- Front apron between the tracks of a mobile robot: it closes the nose and carries two distance sensors. 60 a year.
- Origin: on the floor under the arm's axis; x sideways, y negative forward, z up, in mm.
- It meets the body's nose at y -253, just under z 429.5, across x ±698.
- Two stays, 20 thick at x ±404, have front faces at y -372 with an M8 thread at z 342. Their tops, at z 426.7, can bear a ledge.
- Upright corner plates join it on each side, from x ±455 at the front back to x ±698 at y -317.
- Sensors snap into oblong holes of 26 × 16 at x ±283, z 354, and look straight ahead.
- The tracks begin at x ±445. At the bumper's front they reach up to z 320 when fully tensioned.
- Keep 150 above the floor and behind y -400.
- Outdoor yards, light knocks.

One sheet with three folds gives four faces: a ledge, a bevel, an upright front and a chin that slopes back. The folds stiffen 2 mm DC01 along its 1,396 mm. Laser and press brake make it without special tools, and the steel welds and coats well.

The ledge runs full width and can bear on the stays. Two M8 screws through the front hold it, so it comes off after a knock.

The tracks decide the rest. Below z 330 the sheet is 860 wide, 15 mm clear of each tread. Above that the front widens to 910, and the bevel's ends slant back to meet the corner plates. An 8 mm radius joins the two widths. With the track fully forward about 5 mm remain at that corner; more would open a gap in the nose.

The front face is upright at y -374, so both sensors look level.

The part in build123d (millimetres):

```python
"""Bumper. Ledge, bevel, front and chin."""

import math
from build123d import *

ADD = Mode.ADD
CUT = Mode.SUBTRACT
ACROSS = {"X": Plane.YZ, "Y": Plane.XZ, "Z": Plane.XY}
SIDES = (-1, 1)
CLEAR = {3: 3.4, 4: 4.5, 5: 5.5, 6: 6.6, 8: 9, 10: 11, 12: 13.5, 16: 17.5}


def outline(*corners):
    """A sketch through corners (u, v), or (u, v, radius) where they are rounded."""
    with BuildSketch() as shape:
        Polygon(*[c[:2] for c in corners], align=None)
        for u, v, radius in [c for c in corners if len(c) > 2]:
            fillet(shape.vertices().sort_by_distance((u, v, 0))[0], radius)
    return shape.sketch


def oblong(u0, u1, v0, v1, radius=0):
    return outline(*[(*c, radius) if radius else c for c in ((u0, v0), (u1, v0), (u1, v1), (u0, v1))])


def discs(d, points):
    with BuildSketch() as shape:
        with Locations(*points):
            Circle(d / 2)
    return shape.sketch


def slots(length, width, points, angle=0):
    with BuildSketch() as shape:
        with Locations(*points):
            SlotOverall(length, width, rotation=angle)
    return shape.sketch


def pad(plane, sketch, start, end, mode=ADD, draft=0):
    """Extrudes a sketch on a plane, from start to end along its normal."""
    way = plane.z_dir * (1 if end > start else -1)
    faces = [plane.offset(start) * face for face in sketch.faces()]
    faces = [face if face.normal_at().dot(way) > 0 else -face for face in faces]
    extrude(faces, amount=abs(end - start), dir=way, taper=draft, mode=mode)


def slab(axis, sketch, start, end, mode=ADD, draft=0):
    turn = -1 if axis == "Y" else 1
    pad(ACROSS[axis], sketch, turn * start, turn * end, mode, draft)


def block(x0, x1, y0, y1, z0, z1, mode=ADD):
    with Locations(((x0 + x1) / 2, (y0 + y1) / 2, (z0 + z1) / 2)):
        Box(abs(x1 - x0), abs(y1 - y0), abs(z1 - z0), mode=mode)


def folded(axis, corners, thickness, start, end, radius=None):
    """Sheet that is folded along an axis. Its one face runs through the corners, and the metal lies to the left of that way."""
    radius = radius or thickness
    ways = [(Vector(b) - Vector(a)).normalized() for a, b in zip(corners, corners[1:])]
    lefts = [Vector(-way.Y, way.X) for way in ways]
    near, far = [corners[0]], [(Vector(corners[0]) + lefts[0] * thickness)]
    far = [(far[0].X, far[0].Y)]
    for corner, way, a, b in zip(corners[1:-1], ways[1:], lefts, lefts[1:]):
        inner, outer = (radius, radius + thickness) if way.dot(a) < 0 else (radius + thickness, radius)
        back = Vector(corner) + (a + b) * (thickness / (1 + a.dot(b)))
        near.append((*corner, inner))
        far.append((back.X, back.Y, outer))
    last = Vector(corners[-1]) + lefts[-1] * thickness
    slab(axis, outline(*near, corners[-1], (last.X, last.Y), *far[::-1]), start, end)


def leg(a, b):
    """The plane of a leg from a to b (y, z) of sheet that is folded along X: its x is X, its y runs from a to b."""
    way = (Vector(b) - Vector(a)).normalized()
    return Plane((0, *a), x_dir=(1, 0, 0), z_dir=(0, -way.Y, way.X))


SHEET = 2
HALF_WIDTH = 700
INSIDE = HALF_WIDTH - SHEET
NOSE_Y = -253
BUMPER_Z = 429
BUMPER = [(NOSE_Y, BUMPER_Z), (-315, BUMPER_Z), (-374, 392), (-374, 320), (-325, 165)]
BUMPER_X = 455
CHIN_X = 430
WING_FOOT = 330                                                            # beside the chin, front and corner plates clear the tread however the track is tensioned
BUMPER_SENSORS, BUMPER_SCREWS = [(-283, 354), (283, 354)], [(-404, 342), (404, 342)]

bevel = math.dist(*BUMPER[1:3])
with BuildPart() as part:
    folded("X", BUMPER, SHEET, -INSIDE, INSIDE)
    for side in SIDES:
        pad(leg(*BUMPER[1:3]), outline((side * INSIDE, 4), (side * BUMPER_X, bevel - 4), (side * BUMPER_X, bevel + 9), (side * HALF_WIDTH, bevel + 9), (side * HALF_WIDTH, 4)), -1, 9, CUT)
        block(side * BUMPER_X, side * HALF_WIDTH, BUMPER[2][0] - 1, BUMPER[4][0] + 9, 0, BUMPER[2][1] - 2, CUT)
        slab("Y", oblong(side * CHIN_X, side * HALF_WIDTH, 0, WING_FOOT, 8), BUMPER[2][0] - 1, BUMPER[4][0] + 9, CUT)
    slab("Y", slots(26, 16, BUMPER_SENSORS) + discs(CLEAR[8], BUMPER_SCREWS), BUMPER[2][0], BUMPER[2][0] + SHEET, CUT)

result = part.part
```
